On the right of a bench cabinet, this cover closes a service window and lets in the smaller part of the cooling air.

Measured from its middle:
- The frame's window is 320 x 122 mm, in a flat wall 357 mm long and 159 mm high.
- Eight M3 nuts lie at the corners and mid-sides of a 332 x 134 mm rectangle. Welding may shift them by 0.4 mm.
- A foam filter sits 3 mm behind the cover. Its clear area is 232 x 84 mm, and it hangs on four M3 studs on 246 x 90 mm, which are welded to the cover's inner face.
- Air: about 2.4 L/s inward, at no more than 3 m/s through the openings.
- No finger may pass (12 mm test finger).
- Workshop air with some dust; 400 pieces a year.

At 3 m/s, 2.4 L/s needs at least 800 mm² of openings. I use two round fields of 61 holes, each hole 3 mm across: 122 x 7.07 = 862 mm², or 2.8 m/s. No finger passes a 3 mm hole.

The fields are centred 75 mm left and right of the middle, with rings 10 mm apart. They are 83 mm across, so they fit the filter's 84 mm height. The outermost hole at each end runs 0.5 mm past the filter's clear width, which costs no flow worth counting. The studs' places stay solid.

The blank is 342 x 144 mm, in 1.5 mm DC01, and laps the window by 11 mm all round. Its eight screw holes are 4 mm, so M3 screws still find nuts that welding has moved. A laser cuts all of it without tooling, and the sheet stays flat.

CAD program (CadQuery, mm):

```python
"""Side panel."""

import math

import cadquery as cq

SHEET = 1.5
WIDE_CLEAR = {3: 4, 4: 5.3}  # over the nuts of the welded hood
PANEL_H = 144
SIDE_PANEL_W = 342
PANEL_R = 4
PANEL_SCREW_IN = 5
VENT_Y, VENT_D, VENT_STEP, VENT_RINGS = 75, 3, 10, 4


def pair(across, middle=(0, 0)):
    return [(middle[0] + i * across / 2, middle[1]) for i in (-1, 1)]


def panel_screws(width):
    return [(i * (width / 2 - PANEL_SCREW_IN), j * (PANEL_H / 2 - PANEL_SCREW_IN)) for j in (-1, 0, 1) for i in (-1, 0, 1) if i or j]


def panel_blank(width):
    return (
        cq.Workplane("XY")
        .box(width, PANEL_H, SHEET, centered=(True, True, False))
        .edges("|Z")
        .fillet(PANEL_R)
        .faces(">Z")
        .workplane(origin=(0, 0, SHEET))
        .pushPoints(panel_screws(width))
        .hole(WIDE_CLEAR[3])
    )


d = VENT_D
step = VENT_STEP
rings = VENT_RINGS

vents = []
for x, y in pair(2 * VENT_Y):
    vents.append((x, y))
    for k in range(1, rings + 1):
        for i in range(6 * k):
            angle = math.radians(90 + i * 360 / (6 * k))
            vents.append((x + k * step * math.cos(angle), y + k * step * math.sin(angle)))

panel = (
    panel_blank(SIDE_PANEL_W)
    .faces(">Z")
    .workplane(origin=(0, 0, SHEET))
    .pushPoints(vents)
    .hole(d)
)

result = panel
```
